Cover for the front and outer side of an exoskeleton's right thigh link, against knocks and snagging.

Datum: the hip axis and the link's middle plane. Outboard counts positive, y runs backward, z up.

- It screws to a side plate whose outer face is 53 mm outboard, at two M4 threads: y −12, z −118 and −206.
- Cap screw heads on that plate reach 61 mm outboard.
- A valve and its hose ends stand forward out of the thigh, within 18 mm of the middle plane, from about z −175 to −50. Hose elbows on the sides of its cylinder reach 35 mm from that plane, near z −115.
- A separate liner closes the inboard side, 68 mm from the middle plane.
- The knee's shell lies below and behind. Its edge runs through y 56, z −214; y −32, z −278; y −58, z −328. Do not touch it.
- The cover must come off forward, with the valve in place.
- Five a year, painted, light. No tooling money.

Five covers a year with no tooling mean printing. Nylon powder needs no supports, so the shell can be a thin faceted skin with deep screw wells inside. PA12 is tough enough for knocks and takes paint.

The skin is 2 mm. The shell is open inboard, where the liner closes it, and a 14 mm rim stiffens the open front edge. Two bosses reach in to the plate at 53 mm. Each is a well with a 3 mm floor, so short M4 screws hold the shell and a long key reaches them from outside.

Over the plate's screw heads, the inside is cleared out to 62 mm, 1 mm past them.

In front, a notch from z −200 up through the top edge lets the valve stand through, with at least 20 mm free on each side of it and 3 mm beside the hose elbows; it also lets the shell slide off forward. The lower edge slants up toward the back, along the knee shell's edge. A seam groove runs down the front, and a small round hole pierces the outer corner.

CAD program (build123d, mm):

```python
"""Thigh shell R. It is drawn as the left one, with outboard toward +x, and mirrored at the end: in the result outboard is -x."""

import math
from collections import namedtuple
from functools import cache
from build123d import *

def sin(degrees):
    return math.sin(math.radians(degrees))


def cos(degrees):
    return math.cos(math.radians(degrees))


Hinge = namedtuple("Hinge", "name bearing bore outside width cup seat ring waist tube collar half radius flange stop shield shims")
LARGE = Hinge("Large", "32004", 20, 42, 15, 12, 15, 29, 36, 24, 26, 32, 32, 62, 26.5, 0.3, 0.5)  # tapered rollers back to back, 27 kN static against 8.5 kN
WIDE = LARGE._replace(name="Wide", half=42)
SIDE_GAP = 1
CHEEK = 10
WALL = 3
SKIN = 2
RIM = 14
BOSS = 12
BOSS_FLOOR = 3
THIGH_BOSSES = ((-12, -118), (-12, -206))
THIGH_FACE = WIDE.half + SIDE_GAP + CHEEK
SEAT = [(-68, -150), (-68, 40, 150), (-92, 160)]
THIGH_ROWS = [(-55, -51, 40, -51, 66, -36, 46, 50, 62, 62), (-203, -92, 32, -88, 71, -36, 52, 50, 70, 70),
              (-254, -107, 12, -107, 72, -38, 52, 50, 70, 70), (-335, -96, 10, -96, 70, -42, 50, 50, 70, 70)]
THIGH_FLANK = [(-125, -72), (-12, -80, 20), (42, -72, 5), (50, -110, 30), (50, -194, 25), (-26, -248, 60), (-80, -322, 6), (-125, -322)]
THIGH_OUTER = [*THIGH_FLANK[:4], (50, -188, 25), (-23, -240, 60), (-74, -310, 6), (-125, -310)]
THIGH_NOTCH = (-41, -200, 38, -40)
THIGH_SEAM = (4, -325, -202)
SEAM_GROOVE = (1, 1)
THIGH_KEY_HOLE = (-90, -270)
KEY_HOLE = 8
SHIN_DROP_X = 73
X, Y, Z = Vector(1, 0, 0), Vector(0, 1, 0), Vector(0, 0, 1)
CUT, KEEP = Mode.SUBTRACT, Mode.INTERSECT
CLEAR = {3: 3.4, 4: 4.5, 5: 5.5, 6: 6.6, 8: 9}
HEAD = {3: 5.5, 4: 7, 5: 8.5, 6: 10, 8: 13}


def rounded(before, corner, after):
    """Start, middle and end of the arc in a corner (u, v, radius)."""
    p, r = Vector(corner[:2]), corner[2] if len(corner) > 2 else 0
    if not r:
        return p, None, p
    a, b = (Vector(before[:2]) - p).normalized(), (Vector(after[:2]) - p).normalized()
    half = a.get_angle(b) / 2
    run = r * cos(half) / sin(half)
    return p + a * run, p + (a + b).normalized() * (r / sin(half) - r), p + b * run


def face_of(arcs):
    edges = []
    for (start, middle, end), following in zip(arcs, arcs[1:] + arcs[:1]):
        if middle is not None:
            edges.append(Edge.make_three_point_arc(start, middle, end))
        if (following[0] - end).length > 1e-6:
            edges.append(Edge.make_line(end, following[0]))
    return Face(Wire(edges))


def outline(corners):
    """A sketch through corners (u, v) or (u, v, radius)."""
    return face_of([rounded(corners[k - 1], c, corners[(k + 1) % len(corners)]) for k, c in enumerate(corners)])


def belt(circles):
    """A sketch drawn anticlockwise round circles (u, v, radius); a negative radius is a hollow."""
    headings = [math.degrees(math.atan2(b[1] - a[1], b[0] - a[0]) - math.asin((b[2] - a[2]) / math.dist(a[:2], b[:2])))
                for a, b in zip(circles, circles[1:] + circles[:1])]
    arcs = []
    for k, (u, v, r) in enumerate(circles):
        turn = (headings[k] - headings[k - 1]) % 360 - 360 * (r < 0)
        arcs.append([Vector(u + r * sin(a), v - r * cos(a)) for a in (headings[k - 1], headings[k - 1] + turn / 2, headings[k])])
    return face_of(arcs)


def panel(u0, v0, u1, v1, radius=0):
    return outline([(u0, v0, radius), (u1, v0, radius), (u1, v1, radius), (u0, v1, radius)])


def disc(d, u=0, v=0):
    return Pos(u, v) * Face(Wire.make_circle(d / 2))


def shifted(corners, distance, closed=True):
    """Corners moved to the left of their run: inward, on an anticlockwise outline."""
    moved = []
    for k, c in enumerate(corners):
        p = Vector(c[:2])
        a = (p - Vector(corners[k - 1][:2])).normalized() if closed or k else None
        b = (Vector(corners[(k + 1) % len(corners)][:2]) - p).normalized() if closed or k < len(corners) - 1 else a
        a = b if a is None else a
        p += Z.cross(a + b) * (distance / (1 + a.dot(b)))
        radius = max(c[2] - distance * math.copysign(1, a.cross(b).Z), 0.5) if len(c) > 2 and c[2] else 0
        moved.append((p.X, p.Y, radius))
    return moved


def across(sketch, x0, x1, mode=Mode.ADD):
    """Extrudes a side view (y, z) from x0 to x1."""
    extrude(Plane.YZ.offset(x0) * sketch, x1 - x0, dir=X, mode=mode)


def through(sketch, y0, y1, mode=Mode.ADD):
    """Extrudes a front view (x, z) from y0 to y1."""
    extrude(Plane.XZ.offset(-y0) * sketch, y1 - y0, dir=Y, mode=mode)


def upright(sketch, z0, z1, mode=Mode.ADD):
    """Extrudes a plan (x, y) from z0 to z1."""
    extrude(Plane.XY.offset(z0) * sketch, z1 - z0, dir=Z, mode=mode)


def holes(places, way, *steps, lead=0):
    """Stepped holes, each step (diameter, depth), from each place along way."""
    profile, top = [(0, 0)], 0
    for d, depth in steps:
        profile += [(d / 2 + lead, 0), (d / 2, lead)] if lead and not top else [(d / 2, top)]
        profile.append((d / 2, top := depth))
    cutter = Solid.revolve(Plane.XZ * outline([*profile, (0, top)]), 360, Axis.Z)
    add([Plane(place, z_dir=way) * cutter for place in places], mode=CUT)


def counterbored(places, way, m, sunk, depth):
    holes(places, way, (HEAD[m] + 1, sunk), (CLEAR[m], depth))


def mirrored(left, plane=Plane.YZ):
    with BuildPart() as p:
        mirror(left, plane)
    return p.part


def lofted(sections, wall=0, ruled=True, mode=Mode.ADD):
    """A body through plans (z, corners); with wall, the room inside it."""
    loft([Pos(0, 0, z) * outline(shifted(corners, wall)) for z, corners in sections], ruled=ruled, mode=mode)


def screw_wells(places, way, length):
    """Wells through a shell for M4 screws; each place is the face that its boss stands on."""
    counterbored([Vector(place) - way * length for place in places], way, 4, length - BOSS_FLOOR, length)


def leg_sections(rows):
    return [(z, [(-110, front), (cx, cy, 6), (x, y0, 16), (x, y1, 22), (rx, ry, 10), (-110, rear)])
            for z, front, cx, cy, x, y0, y1, rx, ry, rear in sorted(rows)]


def inboard(shift):
    return outline([*shifted(SEAT, shift, closed=False), (-150, SEAT[-1][1]), (-150, SEAT[0][1])])


def side_view(flank, outer, wall=0):
    """Trims to an outline, or to one that changes from the liner's to another outboard."""
    if outer:
        loft([Plane.YZ.offset(x) * outline(shifted(anticlockwise(edge), wall)) for x, edge in ((-120, flank), (SEAT[0][0] + 8, flank), (76, outer))], ruled=True, mode=KEEP)
    else:
        across(outline(shifted(anticlockwise(flank), wall)), -120, 120, KEEP)


def leg_shell(rows, flank, bosses, foot, drop=None, outer=None):
    """A faceted shell, open inboard, on two bosses that stand on the link at x = foot; a rim stiffens its open front edge."""
    with BuildPart() as rim:
        lofted(leg_sections(rows))
        lofted([(z, [(-120, y + RIM), (0, y + RIM), (0, 200), (-120, 200)]) for z, y, *_ in sorted(rows)], mode=CUT)
        upright(panel(-120, -200, SEAT[0][0] + WALL, 0), -500, 500, KEEP)
    with BuildPart() as room:
        lofted(leg_sections(rows), SKIN)
        add(rim.part, mode=CUT)
        side_view(flank, outer, SKIN)
        for y, z in bosses:
            across(disc(BOSS, y, z), foot, 90, CUT)
    with BuildPart() as p:
        lofted(leg_sections(rows))
        if drop:
            across(belt(drop), 50, SHIN_DROP_X)
            fillet(p.faces().sort_by(Axis.X)[-1].edges(), 3)
        side_view(flank, outer)
        upright(inboard(0), -500, 500, CUT)
        add(room.part, mode=CUT)
        screw_wells([(foot, y, z) for y, z in bosses], -X, 70)
    return p.part


def anticlockwise(corners):
    area = sum(a[0] * b[1] - b[0] * a[1] for a, b in zip(corners, corners[1:] + corners[:1]))
    return corners if area > 0 else corners[::-1]


def front_seam(rows, x, z0, z1):
    """A groove that follows the front's creases."""
    (width, depth), front = SEAM_GROOVE, [(y + (cy - y) * (x + 110) / (cx + 110), z) for z, y, cx, cy, *_ in sorted(rows)]
    groove = outline([*[(y + depth, z) for y, z in front], (-130, front[-1][1]), (-130, front[0][1])]) & panel(-130, z0, 0, z1)
    across(groove, x - width / 2, x + width / 2, CUT)


def key_hole(y, z):
    across(disc(KEY_HOLE, y, z), 10, 90, CUT)


@cache
def make_thigh_shell_l():
    shell = leg_shell(THIGH_ROWS, THIGH_FLANK, THIGH_BOSSES, THIGH_FACE, outer=THIGH_OUTER)
    with BuildPart() as p:
        add(shell)
        through(panel(*THIGH_NOTCH, 3), -130, -30, CUT)  # for the hip cylinder's valve
        across(panel(-44, -100, 70, -50), -80, 62, CUT)
        across(panel(0, -300, 70, -90), -80, 62, CUT)
        across(panel(-48, -340, 70, -222), -80, 62, CUT)
        across(panel(-55, -279, -40, -260), -80, 48, CUT)
        front_seam(THIGH_ROWS, *THIGH_SEAM)
        key_hole(*THIGH_KEY_HOLE)
    return p.part


@cache
def make_thigh_shell_r():
    return mirrored(make_thigh_shell_l())


result = make_thigh_shell_r()
```
